We need the pivot on which a leg exoskeleton's hip frame swings sideways, ±10°, behind the wearer's back.

Take the carrier's rear face as datum. The carrier has a recess 20 mm across and 2.5 mm deep, with an M8 thread through its floor. A 12 × 18 × 0.5 mm shim lies in the recess under the pin. On the datum face follow a thrust washer (20.1 × 36 × 1.5 mm), the swinging plate (10 mm thick, with a composite bush of 20 mm bore) and a second, equal washer. The pin holds this stack with 0.05 mm of play.

The hip drive tips the plate with up to 26.5 N m, square to the pivot. The washers must take that, not the bush. Indoor use, dry. Two a year.

The stack decides the length. From the recess floor, the far washer ends at 2.5 + 1.5 + 10 + 1.5 = 15.5 mm. The shim lifts the pin by 0.5, so a journal of 15.05 mm leaves the 0.05 mm of play. Another shim corrects it at assembly.

I make it one piece with a 38 mm head, 6 mm thick, which covers the whole 36 mm washer. The tipping moment then spreads over the washers' faces, at about 6 MPa on the rim, before the bush can wedge. A 9 mm bore lets an M8 screw clamp the pin into the carrier. The shim has an area of 141 mm² and a section modulus of 460 mm³. To keep the foot from lifting off it anywhere, the screw needs at most 26,500 × 141/460 = 8.1 kN, which an M8 can give.

The pin is turned from 42CrMo4 and hardened. The journal is ground to 19.96 mm, because it runs in the composite bush. A 0.4 mm chamfer leads it in. A grinding wheel can't leave a sharp corner under the head: the radius there would catch the washer, whose bore clears the journal by only 0.07 mm a side, and take up the play. So the journal has a relief groove against the head, 1.2 mm wide and 0.3 mm deep. It lies within the washer's 1.5 mm, so the bush keeps its whole length of journal.

CAD program (FreeCAD, mm):

```python
"""Abduction pin. z is 0 on the head's outer face and rises toward the carrier, whose rear face lies at 19.05."""

import FreeCAD as App
import Part
from FreeCAD import Vector

LEAD = 0.4  # lead-in of the journal's end
CLEAR = {3: 3.4, 4: 4.5, 5: 5.5, 6: 6.6, 8: 9}
HUB_D = 20
THRUST_T = 1.5
PIN_SINK, PIN_PLAY, PIN_HEAD_D, PIN_HEAD_T, PIN_SCREW = 2.5, 0.05, 38, 6, 8
PIN_SHIM = (12, 18, 0.5)  # under the pin, picked to leave that play: the washers bear before the bush can wedge
PIN_RELIEF_W, PIN_RELIEF_DEPTH = 1.2, 0.3  # the grinding wheel runs out in this groove, which lies within the washer
CONNECTOR_T = 10
PIN_L = PIN_SINK - PIN_SHIM[2] + 2 * THRUST_T + CONNECTOR_T + PIN_PLAY


def lathed(profile):
    """The solid of revolution of (radius, height) corners."""
    points = [Vector(r, 0, z) for r, z in profile]
    face = Part.Face(Part.makePolygon(points + points[:1]))
    return face.revolve(Vector(0, 0, 0), Vector(0, 0, 1), 360)


HUB_R = HUB_D / 2 - 0.02
RELIEF_R, RELIEF_END = HUB_R - PIN_RELIEF_DEPTH, PIN_HEAD_T + PIN_RELIEF_W
ABDUCTION_PIN = [
    (PIN_HEAD_D / 2 - 1, 0), (PIN_HEAD_D / 2, 1), (PIN_HEAD_D / 2, PIN_HEAD_T), (RELIEF_R, PIN_HEAD_T), (RELIEF_R, RELIEF_END),
    (HUB_R, RELIEF_END), (HUB_R, PIN_HEAD_T + PIN_L - LEAD), (HUB_R - LEAD, PIN_HEAD_T + PIN_L),
]

bore = CLEAR[PIN_SCREW] / 2
pin = lathed([(bore, 0), *ABDUCTION_PIN, (bore, PIN_HEAD_T + PIN_L)])

result = pin
Part.show(result)
```
